- Six of these in each load port feel the underside of a wafer pod on its plate: two tell whether it is seated, and four read its information pads. 3,600 are needed a year.
- Heights are from the load plane, where the pod's underside comes to rest.
- The plunger stands 5 proud and is pressed down flush.
- It slides in a 12 mm bore through an anodised aluminium plate, from -4.5 to -14.5. A cover above has a 12.6 mm hole.
- A circuit board lies below, its top at -27.5, 1.6 thick, with a 3.4 mm hole on the axis. When pressed, the plunger must reach 5 below the board to break a light beam, and at rest it must not stand out there.
- A coil spring sits on the board: 7 outside, 6 inside, 11.5 long as fitted, pushing with about 0.9 N at rest and 2.3 N when pressed.
- It must not come out upwards. No lubricant is allowed.

With only a light spring behind it, the plunger has to slide freely and dry. Acetal does that in an anodised bore. Every feature is round, so it is turned complete from bar.

The body is 11.8 in the 12 mm bore. Above the plate it tapers to a small rounded tip, so a pod that arrives a little to one side slides over it.

A 14 mm flange, 1.5 thick, stops under the plate and keeps the plunger captive. The same flange is the spring's upper seat. A 5.5 mm stem runs inside the spring and ends 5 above the board, so it lands there just as the tip is flush.

The last part is a 3 mm stem. It passes the board's hole with 0.2 all round and ends level with the board's underside at rest. The full stroke puts 5 mm of it into the beam.

The model, in OpenSCAD:

```openscad
// Plunger. The pod's pad presses its stem down through the board, into a light barrier.

$fn = 96;

SHEET = 1.5;
PLUNGER_STROKE = 5;
BOARD_T = 1.6;
DOCK_TOP = -3;
PLATE_TOP = DOCK_TOP - SHEET;
PLATE_BOTTOM = PLATE_TOP - 10;
PLUNGER_D = 12;
BOARD_SPACER = 13;
PLUNGER_FLANGE = 1.5;
PAD_BOARD_TOP = PLATE_BOTTOM - BOARD_SPACER;

r = PLUNGER_D / 2 - 0.1;
flange = PLATE_BOTTOM - PLUNGER_FLANGE;
shoulder = PAD_BOARD_TOP + PLUNGER_STROKE;
end = PAD_BOARD_TOP - BOARD_T;

tip_r = 1.2;      // flat tip, up to its sharp corner
tip_fillet = 1;
tip_steps = 16;

// The fillet runs from the flat tip to the cone's normal.
cone_normal = atan2(r - tip_r, PLUNGER_STROKE - DOCK_TOP);
fillet_x = tip_r - tip_fillet * tan((90 - cone_normal) / 2);
fillet_z = PLUNGER_STROKE - tip_fillet;

tip_arc = [
    for (i = [0 : tip_steps])
        let (a = 90 - (90 - cone_normal) * i / tip_steps)
            [fillet_x + tip_fillet * cos(a), fillet_z + tip_fillet * sin(a)]
];

rotate_extrude()
    polygon(concat(
        [[0, PLUNGER_STROKE]],
        tip_arc,
        [
            [r, DOCK_TOP],
            [r, PLATE_BOTTOM],
            [7, PLATE_BOTTOM],
            [7, flange],
            [2.75, flange],
            [2.75, shoulder],
            [1.5, shoulder],
            [1.5, end],
            [0, end]
        ]
    ));
```
